Four feet are needed under a robot's stand, for the times when it rests on a workshop bench with its magnet taken off. The magnet is 50 mm high and bolted under the middle of the plate; while it is on, the feet don't reach the bench. That makes 800 a year.

Each sits under a tongue at a corner of a 20 mm aluminium plate. The tongue is 35 mm wide, sticks out by 34 mm and has 6 mm corner radii; behind it the plate carries on. An M6 thread, 12 mm deep, enters the underside 20 mm from the tongue's tip, on its centre line.

The foot should lift the plate by 8 to 12 mm and must not show past the tongue's edges. Nothing may stick out below to scratch the bench. If the stand is put down on one corner, a single foot takes 500 N. Benches are wet at times.

At 500 N, strength is no issue: once the foot lies flat, the pressure on roughly 32 x 28 mm, less the screw's hole, is about 0.7 MPa. So the foot is a plain block of 6061 milled from 10 mm flat bar. It is the same metal as the plate, so the two don't corrode each other in the wet, and it is anodised black.

It is 30 mm wide, which leaves 2.5 mm to each side of the tongue, and 34 mm long, set 3 mm back from the tip. Its 4 mm corner radii keep it inside the tongue's own rounded corners.

One countersunk M6 x 20 holds it from below. The head lies flush, 10 mm of thread enter the plate, and 6.6 mm of the pad stay full under the cone.

The edge round the underside is rounded to 1 mm all the way round. A stand put down on one corner is tilted, so its 500 N first rest on that edge, and a sharp one would cut into the bench.

CAD program (CadQuery, mm):

```python
"""Plate pad."""

import cadquery as cq

PAD = (34, 30, 10)                  # under the outer tongues
PAD_EDGE = 1                        # radius round the underside, which meets the bench first when the stand is tilted
D = 6                               # M6 countersunk screw
CLEAR = 6.6

result = (
    cq.Workplane("XY")
    .rect(*PAD[:2])
    .extrude(-PAD[2])
    .edges("|Z")
    .fillet(4)
    .faces("<Z")
    .edges()
    .fillet(PAD_EDGE)
    .faces("<Z")
    .workplane(origin=(0, 0, -PAD[2]))
    .cskHole(CLEAR, 2.24 * D, 90)
)
```
